- Bracket that carries a robot's wrist gearbox at the end of its arm. 100 a year.
- Datum: the wrist's vertical axis, at the gearbox's flange face; x outward, z up.
- Gearbox, standing on top: 60 mm square flange, 50 mm pilot 2 mm long, four M5 on a 70 mm circle. Its shaft points down.
- The part turned by that shaft has a 25 mm hub, which reaches up to z -5.
- Arm's end plate: flat, at x -35, 68 wide. M6 screws come through it at y -17, 0 and 17, z -6.5, and 4 mm dowels at y ±8.5.
- A sensor flag is held at x 30 by M3 screws, y -14 and -1, z -6.
- Worst load: 2,400 N upward at x 45.5, when a tool is pressed onto the bench.

The upward push sets the sizes. It tips the shelf about its top edge, 6.5 mm above the screws: 2,400 x 80.5 / 6.5 / 3 = 9.9 kN for each M6. Class 12.9 screws take that, in threads 15.5 mm deep.

A 12 mm plate of 6061-T6, 65 x 64 mm, is thick enough. Across the inner gearbox holes the stress is about 2,400 x 70 / (53 x 12² / 6) = 132 MPa, half the yield. At 100 a year it is milled from plate.

The pilot recess is only 2.5 mm deep, so the M6 holes run beneath it with 1 mm to spare. A 27 mm throat leaves the turning hub 1 mm all round. One dowel sits in a round hole and the other in a slot along the row, so both fit without forcing.

The part in CadQuery (millimetres):

```python
"""Wrist shelf."""

import math
import cadquery as cq

PITCH = {3: 0.5, 4: 0.7, 5: 0.8, 6: 1, 8: 1.25}
TAP_DRILL = {3: 2.5, 4: 3.3, 5: 4.2, 6: 5, 8: 6.8}
CLEARANCE = {3: 3.4, 4: 4.5, 5: 5.5, 6: 6.6, 8: 9}
LEAD_IN = 0.5
SMALL_DOWEL = 4
REAM_ROOM = 0.6
DOWEL_FLOAT, DOWEL_PLAY = 1, 0.03  # along and across the slot that takes the second dowel of a pair
PILOT_DEPTH = 2.5
WRIST_OUT = 35
SHELF_LENGTH, SHELF_WIDTH, SHELF, SHELF_THROAT = 65, 64, 12, 27
SHELF_SCREWS, SHELF_DOWELS, SHELF_ROW = (-17, 0, 17), (-8.5, 8.5), 6.5  # three M6 of class 12.9 hold Z's peak thrust on the tool
GEAR_PILOT = 50
GEAR_CIRCLE = 70
WRIST_FLAG_SCREWS = (-14, -1)

GEAR_BOLTS = GEAR_CIRCLE / math.sqrt(2)
SHELF_END = SHELF_LENGTH - WRIST_OUT

shelf = (
    cq.Workplane("XY", origin=(-WRIST_OUT, 0, -SHELF))
    .box(SHELF_LENGTH, SHELF_WIDTH, SHELF, centered=(False, True, False))
    .edges("|Z").fillet(1)
)

# pilot of the size 60 gearbox, and the throat below it
pilot, throat = GEAR_PILOT / 2, SHELF_THROAT / 2
bore = (
    cq.Workplane("XZ")
    .polyline([
        (0, 0), (pilot + LEAD_IN, 0), (pilot, -LEAD_IN), (pilot, -PILOT_DEPTH),
        (throat + LEAD_IN, -PILOT_DEPTH), (throat, -PILOT_DEPTH - LEAD_IN), (throat, -SHELF), (0, -SHELF),
    ])
    .close()
    .revolve(360, (0, 0, 0), (0, 1, 0))
)
shelf = shelf.cut(bore)

# gearbox
shelf = (
    shelf.copyWorkplane(cq.Workplane("XY"))
    .rarray(GEAR_BOLTS, GEAR_BOLTS, 2, 2)
    .hole(CLEARANCE[5])
)

# end plate: tapped holes, and the slot for the second dowel
screws = [(y, 0) for y in SHELF_SCREWS]
screw_depth, dowel_depth = 15.5, 7
slot = SMALL_DOWEL + DOWEL_PLAY
shelf = (
    shelf.copyWorkplane(cq.Workplane("YZ", origin=(-WRIST_OUT, 0, -SHELF_ROW)))
    .pushPoints(screws).circle(6 / 2).cutBlind(screw_depth)
    .pushPoints(screws).circle(TAP_DRILL[6] / 2).cutBlind(screw_depth + 2.5 * PITCH[6])
    .pushPoints([(SHELF_DOWELS[1], 0)]).slot2D(DOWEL_FLOAT + slot, slot).cutBlind(dowel_depth)
)
slot_rim = cq.selectors.BoxSelector(
    (-WRIST_OUT - 0.1, SHELF_DOWELS[1] - slot, -SHELF_ROW - slot),
    (-WRIST_OUT + 0.1, SHELF_DOWELS[1] + slot, -SHELF_ROW + slot),
)
shelf = shelf.edges(slot_rim).chamfer(LEAD_IN)

# reamed hole for the first dowel
r = SMALL_DOWEL / 2
dowel = (
    cq.Workplane("XY", origin=(-WRIST_OUT, SHELF_DOWELS[0], -SHELF_ROW))
    .polyline([
        (0, 0), (0, r + LEAD_IN), (LEAD_IN, r), (dowel_depth, r), (dowel_depth, r - 0.1),
        (dowel_depth + REAM_ROOM, r - 0.1), (dowel_depth + REAM_ROOM, 0),
    ])
    .close()
    .revolve(360, (0, 0, 0), (1, 0, 0))
)
shelf = shelf.cut(dowel)

# flag
flag_screws = [(y, 0) for y in WRIST_FLAG_SCREWS]
flag_depth = 6
shelf = (
    shelf.copyWorkplane(cq.Workplane("YZ", origin=(SHELF_END, 0, -SHELF / 2)))
    .pushPoints(flag_screws).hole(3, flag_depth)
    .pushPoints(flag_screws).hole(TAP_DRILL[3], flag_depth + 2.5 * PITCH[3])
)

result = shelf
```
